Cover for two button cells in the back of a toy robot's head.
- Datum: middle of the ear axis; y back, z up.
- Recess: a slot shape round x ±8.6, z −10.5, end radius 7.6 mm at its floor, y 19.5, widening 0.7° a side outward.
- The outside must continue the head. Depth/half width: 24.1/25.7 at z −17, 27.4/26.6 at z −11, 29.3/26.7 at z −4; level sections are superellipses, exponent 2.3.
- The cells are 11.6 mm across, with their middles at x ±8.6, z −10.5, and their ends lie at y 20.5. Sprung contacts push them outward.
- The door carries a steel link that joins the cells: 23 × 6.6 × 0.3 mm, with a 4.2 mm hole in its middle, inner face at y 20.5.
- One 2 × 8 screw, head 3.8 mm, enters a boss at x 0, z −10.5, tip y 19.5. A washer, 4.5 × 0.5 mm, on the screw behind the door keeps it captive.
- For children from three: opened only with a tool.
- 200,000 a year.

The door is a shallow ABS moulding, hollowed from inside to a 1.1 mm skin that follows the head and a rim of about 1.2 mm. It has 0.15 mm of play round the recess.

The screw sits in the middle, where it pulls evenly on both cells. Its head lies at the bottom of a 4.4 mm well, out of reach of fingers, on a floor 1.2 mm thick. The hole through the floor is 2.2 mm, so the 4.5 mm washer can't follow the screw out.

The same boss carries the link. A 4.1 mm spigot passes through the link's hole and is melted over to a head 5 mm wide and 0.5 mm high, which saves a fastener. That head ends at y 20.0, and the washer fills the last 0.5 mm to the boss at y 19.5.

The link is only 0.3 mm thick and the cells push on its ends. Two 2.6 mm posts stand behind it at x ±8.6, right over the cells, so it can't bend away from them. Solid posts would be about 2.7 mm across where they meet the 1.1 mm skin, and would leave sink marks on the outside. So each is cored from its tip down to the skin with a 1.4 mm hole, which leaves a wall of 0.6 mm at the tip and 0.7 mm at the skin, under two thirds of the skin's thickness.

CAD program (CadQuery, mm):

```python
"""Cell door, drawn with its spigot already staked over the steel link (the bridge), which its two posts back. For the mould, set staked to False."""

import math
import cadquery as cq

WALL = 1.1
DRAFT = 0.7
CORE_DRAFT = 0.55
WELL_DRAFT = 1
PLAY = 0.15
CLEAR_D = 2.2
WELL_D = 4.4
WELL_WALL = 1.0
WELL_FLOOR = 1.2
HEAD = ((-29, 3, 3, 2.5, 2.2, 2.2), (-28.7, 9.5, 10.5, 5.5, 2.5, 2.3), (-27.6, 15.5, 17.5, 10, 2.8, 2.3), (-25.5, 20, 22.5, 14.6, 2.8, 2.3),
        (-22, 23.5, 26.3, 19.5, 2.8, 2.3), (-17, 25.7, 28.6, 24.1, 2.8, 2.3), (-11, 26.6, 29.4, 27.4, 2.8, 2.3), (-4, 26.7, 29.4, 29.3, 2.8, 2.3),
        (3, 26.3, 28.4, 29.6, 2.8, 2.3), (10, 25, 26.1, 28.4, 2.8, 2.3), (16, 22.7, 22.9, 25.9, 2.8, 2.3), (21, 19.6, 19.1, 22.5, 2.7, 2.3),
        (25.5, 15.3, 14.3, 17.6, 2.6, 2.3), (28.5, 10.7, 9.5, 12.3, 2.4, 2.2), (30, 6.8, 5.8, 7.8, 2.2, 2.1), (30.8, 2.5, 2, 2.8, 2, 2))
CELL_X, CELL_Z, DOOR_R, DOOR_Y = 8.6, -10.5, 7.6, 20.5
BRIDGE_T = 0.3
BRIDGE_HOLE_D = 4.2
STAKE_D, STAKE_H = 5, 0.5  # the head that holds the bridge on the door
WASHER_T = 0.5
BAY_Y = DOOR_Y - STAKE_H - WASHER_T


def ring(z, half, front, back, n_front, n_back, count=36):
    """Points round one level section: a superellipse that is widest at y = 0."""
    points = []
    for k in range(count):
        u, v = -math.sin(math.tau * (k + 0.5) / count), math.cos(math.tau * (k + 0.5) / count)
        n, depth = (n_back, back) if v > 0 else (n_front, front)
        r = (abs(u) ** n + abs(v) ** n) ** (-1 / n)
        points.append(cq.Vector(half * r * u, depth * r * v, z))
    return points


def head_skin(grow=0.0):
    """The smooth body through the rows, grown outward square to its surface."""
    rings, grown = [ring(*row) for row in HEAD], []
    last = len(rings) - 1
    for i, points in enumerate(rings):
        below, above = rings[max(i - 1, 0)], rings[min(i + 1, last)]
        normals = []
        for k, p in enumerate(points):
            around = points[(k + 1) % len(points)] - points[k - 1]
            if 0 < i < last:
                up = (above[k] - p).normalized() + (p - below[k]).normalized()
            else:
                up = above[k] - below[k]
            normals.append(around.cross(up).normalized())
        if i in (0, last):
            lift = sum(n.z for n in normals) / len(normals)
            normals = [cq.Vector(n.x, n.y, lift) for n in normals]
        edge = cq.Edge.makeSpline(
            [p + n * grow for p, n in zip(points, normals)],
            periodic=True,
            parameters=list(range(len(points) + 1)),
        )
        grown.append(cq.Wire.assembleEdges([edge]))
    return cq.Workplane(obj=cq.Solid.makeLoft(grown))


def post(x, d, start, end, draft=0.0):
    """A round post or hole along y, d across at start; with draft it narrows toward the end."""
    return (
        cq.Workplane("ZX", origin=(x, start, CELL_Z))
        .circle(d / 2)
        .extrude(end - start, taper=draft)
    )


def well(floor, end, grow=0.0, d=WELL_D):
    """The well that a screw's head lies in; grown, it is the wall round it."""
    return post(0, d + 2 * grow, floor - grow * WELL_FLOOR / WELL_WALL, end, -WELL_DRAFT)


def door_room(grow=0.0, draft=DRAFT):
    """The recess for the cell door; grown, it is the wall round it."""
    width = 2 * (DOOR_R + grow)
    return (
        cq.Workplane("ZX", origin=(0, BAY_Y - grow, CELL_Z))
        .slot2D(2 * CELL_X + width, width, 90)
        .extrude(14, taper=-draft)
    )


staked = True

floor = DOOR_Y + BRIDGE_T + WELL_FLOOR
door = head_skin(0).intersect(door_room(-PLAY))
door = door.cut(head_skin(-WALL).intersect(door_room(-PLAY - 1.2, -DRAFT).translate((0, -3, 0))))

# The posts are cored down to the skin, so that no solid rod sinks it
supports = well(floor, 34, WELL_WALL)
for side in (1, -1):
    supports = supports.union(
        post(side * CELL_X, 2.6, DOOR_Y + BRIDGE_T, 34, -DRAFT)
        .cut(post(side * CELL_X, 1.4, DOOR_Y, 35, CORE_DRAFT))
    )
door = door.union(head_skin(-WALL / 2).intersect(supports))

spigot = BRIDGE_HOLE_D - 0.1
door = door.union(post(0, spigot, DOOR_Y, floor))
if staked:
    door = door.union(post(0, STAKE_D, DOOR_Y, DOOR_Y - STAKE_H))
else:
    height = STAKE_H * (STAKE_D ** 2 - CLEAR_D ** 2) / (spigot ** 2 - CLEAR_D ** 2)
    door = door.union(post(0, spigot, DOOR_Y, DOOR_Y - height))
door = door.cut(well(floor, 34)).cut(post(0, CLEAR_D, 0, 34))

result = door
```
